This is the body of a small enclosed linear axis. Heights are from its base, widths from its centreline.
- Covers close both ends, 312.5 mm apart. Each has M3 screws at ±18, heights 11.5 and 39.5, and 3 mm dowels at ±17, height 5.6.
- A guide rail 12 wide and 300 long stands at height 6.2, on twelve M3 screws 25 apart. It passes on 600 N and 5.5 N m of roll.
- Inside go a block 27 wide up to 19.2, a slide foot 30.4 wide from 17.8 to 23.2, arms to ±17.6 at 24.5, and bosses 27 across at 27.9.
- A neck 13.2 wide leaves through the top.
- A steel band 27 wide lies at 44.4 over magnet strips 3 × 1.5 at ±11.9. Screws press it down at ±8 near the ends.
- Side clamps need a 45 mm width and vee grooves at 6. A switch holder needs a groove 5.1 wide at 24.5.
- 6,000 a year, indoors.

Every groove runs the full length, so the section is extruded in 6063-T6 and sawn. Only the ends, rail seat and holes are machined.

The rail seat is 12.1 mm wide. The rail is pushed against one flank, which fixes its line, and the play stays on the other side. The dowel holes are jigged from the same seat, so the covers line up with the rail.

The cavity is 29 mm wide low down, which leaves 2 mm of wall beside the lower cover screws. Above them it widens to 37 mm and clears the arms by 0.9 mm. The side walls are 4 mm thick, and 2.5 mm behind the switch groove.

From height 33.5 the cavity slopes in to a 14.4 mm slot, so the lips thicken outward and can bear the band's screws. The neck has 0.6 mm on each side. The magnet strips lie 0.1 mm under the band's bed, so the band rests on aluminium and doesn't rub on them.

The model, in CadQuery:

```python
"""Profile."""

import math
import cadquery as cq

EDGE = 0.3
STOCK = 0.3  # on cast and extruded faces that are machined
TAP_MOUTH = 0.15  # tapped holes are countersunk so far beyond the thread
SIZE = 45
PROFILE_L = 312.5
TOP_CHAMFER = 0.8
EXTRUSION_R = 0.4
VEE = (3.6, 6.05, 7.7)  # mounting grooves from the nearest corner: edge, root, edge; roots 32.9 apart
VEE_DEPTH = 2
SENSOR_Z, SENSOR_W, SENSOR_DEPTH = 24.5, 5.1, 1.5  # groove for the switch holder
LINE_Z, LINE_W = 11.8, 0.7  # fine groove that marks the top of the side clamps
BAND_Z, RECESS_W = 44.4, 27.6  # the band's bed
SLOT_W, LIP_Z = 14.4, 42  # slot for the slide's neck; its lips reach in under the band's set screws
FLOOR_Z, NARROW_W, WIDE_W = 7.2, 29, 37  # cavity
WIDE_Z = (15, 17, 33.5)  # the cavity widens over the lower screw lands, then slopes in to the slot, so the lips bear the band clamps
CAVITY_R = 1.5
RAIL_Z, SEAT_PLAY = 6.2, 0.1  # milled seat of the rail, which is pushed against the flank at -y; the play lies at +y
STRIP_Y, STRIP_W, STRIP_H, STRIP_PLAY, GLUE_LINE = 11.9, 3, 1.5, 0.15, 0.05  # magnet strips
STRIP_TOP = BAND_Z - 0.1  # never proud of the band's bed
COVER_HOLES = [(y, z) for y in (-18, 18) for z in (11.5, 39.5)]
COVER_TAP_DEPTH, COVER_DRILL_DEPTH = 10.5, 13
COVER_DOWELS = [(-17, 5.6), (17, 5.6)]
COVER_DOWEL_DRILL = 2.8
COVER_DOWEL_SLIP = 3.02
COVER_DOWEL_REAM, REAM_ROOM = 4.5, 0.5
M3 = (3, 0.5)
DRILL_POINT = 118
RAIL_W = 12
RAIL_H = 8
RAIL_PITCH = 25
RAIL_HOLES = 12
RAIL_SCREWS = [(k - (RAIL_HOLES - 1) / 2) * RAIL_PITCH for k in range(RAIL_HOLES)]


def tan(degrees):
    return math.tan(math.radians(degrees))


def core_d(thread):
    return thread[0] - thread[1]


def across(x, way=1):
    """The plane square to the axis at x, with y and z as its coordinates; way -1 looks back along the axis and mirrors y."""
    return cq.Plane(origin=(x, 0, 0), xDir=(0, way, 0), normal=(way, 0, 0))


def turned(outline):
    """A body of revolution: (radius, z) about z."""
    return cq.Workplane("XZ").polyline(outline).close().revolve(360, (0, 0, 0), (0, 1, 0)).val()


def blind_hole(d, depth, drill, drill_depth, mouth=TAP_MOUTH):
    """A tapped or reamed hole down from z = 0, with its countersunk mouth, and the drilled hole and its point under it."""
    point = drill / 2 / tan(DRILL_POINT / 2)
    return turned([(0, 0), (d / 2 + mouth, 0), (d / 2, -mouth), (d / 2, -depth), (drill / 2, -depth), (drill / 2, -drill_depth), (0, -drill_depth - point)])


def open_hole(d, depth, mouth=TAP_MOUTH):
    """A hole down from z = 0, with its countersunk mouth."""
    return turned([(0, 0), (d / 2 + mouth, 0), (d / 2, -mouth), (d / 2, -depth), (0, -depth)])


def placed(tool, plane, points):
    """The tool at each of the points on the plane."""
    return cq.Workplane(plane).pushPoints(points).eachpoint(lambda loc: tool.moved(loc), True)


def half_section():
    """Half of the extruded section, at +y; the rail's seat comes from the die with its lead-ins, and with stock on its floor and flanks."""
    h, (near, root, far), bed = SIZE / 2, VEE, STRIP_W / 2 + STRIP_PLAY
    strip_floor = STRIP_TOP - STRIP_H - GLUE_LINE
    mouth, seat_z = RAIL_W / 2 + SEAT_PLAY + EDGE, RAIL_Z + STOCK
    outside = [(0, 0), (h - far, 0), (h - root, VEE_DEPTH), (h - near, 0), (h, 0),
               (h, near), (h - VEE_DEPTH, root), (h, far),
               (h, LINE_Z - LINE_W / 2), (h - LINE_W / 2, LINE_Z), (h, LINE_Z + LINE_W / 2),
               (h, SENSOR_Z - SENSOR_W / 2), (h - SENSOR_DEPTH, SENSOR_Z - SENSOR_W / 2 + SENSOR_DEPTH),
               (h - SENSOR_DEPTH, SENSOR_Z + SENSOR_W / 2 - SENSOR_DEPTH), (h, SENSOR_Z + SENSOR_W / 2),
               (h, SIZE - TOP_CHAMFER), (h - TOP_CHAMFER, SIZE), (h - near, SIZE), (h - root, SIZE - VEE_DEPTH), (h - far, SIZE)]
    lip = [(RECESS_W / 2, SIZE), (RECESS_W / 2, BAND_Z), (STRIP_Y + bed, BAND_Z), (STRIP_Y + bed, strip_floor),
           (STRIP_Y - bed, strip_floor), (STRIP_Y - bed, BAND_Z), (SLOT_W / 2, BAND_Z), (SLOT_W / 2, LIP_Z)]
    cavity = [(WIDE_W / 2, WIDE_Z[2]), (WIDE_W / 2, WIDE_Z[1]), (NARROW_W / 2, WIDE_Z[0]), (NARROW_W / 2, FLOOR_Z)]
    seat = [(mouth, FLOOR_Z), (mouth - FLOOR_Z + seat_z, seat_z), (0, seat_z)]
    tips = [(h, 0), (h - root, VEE_DEPTH), (h - VEE_DEPTH, root), (h - root, SIZE - VEE_DEPTH), *lip[-2:]]
    points = [cq.Vector(y, z, 0) for y, z in (*outside, *lip, *cavity, *seat)]
    section = cq.Wire.makePolygon(points, close=True)
    for corners, radius in ((cavity, CAVITY_R), (tips, EXTRUSION_R)):
        section = section.fillet2D(radius, [v for v in section.Vertices() if any(math.dist(v.toTuple()[:2], c) < 1e-6 for c in corners)])
    return cq.Sketch().face(section)


profile = (
    cq.Workplane(across(-PROFILE_L / 2))
    .placeSketch(half_section())
    .extrude(PROFILE_L)
    .mirror("XZ", union=True)
)

# the rail's seat
profile = profile.cut(
    cq.Workplane("XY", origin=(0, SEAT_PLAY / 2, RAIL_Z))
    .box(PROFILE_L, RAIL_W + SEAT_PLAY, RAIL_H, centered=(True, True, False))
)

# M3 through the floor
profile = profile.cut(placed(open_hole(M3[0], RAIL_Z), cq.Plane.XY((0, 0, RAIL_Z)), [(x, 0) for x in RAIL_SCREWS]))

for way in (-1, 1):  # M3 and dowel holes for the covers
    end = across(way * PROFILE_L / 2, way)
    tapped = blind_hole(M3[0], COVER_TAP_DEPTH, core_d(M3), COVER_DRILL_DEPTH)
    reamed = blind_hole(COVER_DOWEL_SLIP, COVER_DOWEL_REAM, COVER_DOWEL_DRILL, COVER_DOWEL_REAM + REAM_ROOM, EDGE)
    profile = profile.cut(placed(tapped, end, COVER_HOLES)).cut(placed(reamed, end, COVER_DOWELS))

result = profile
```
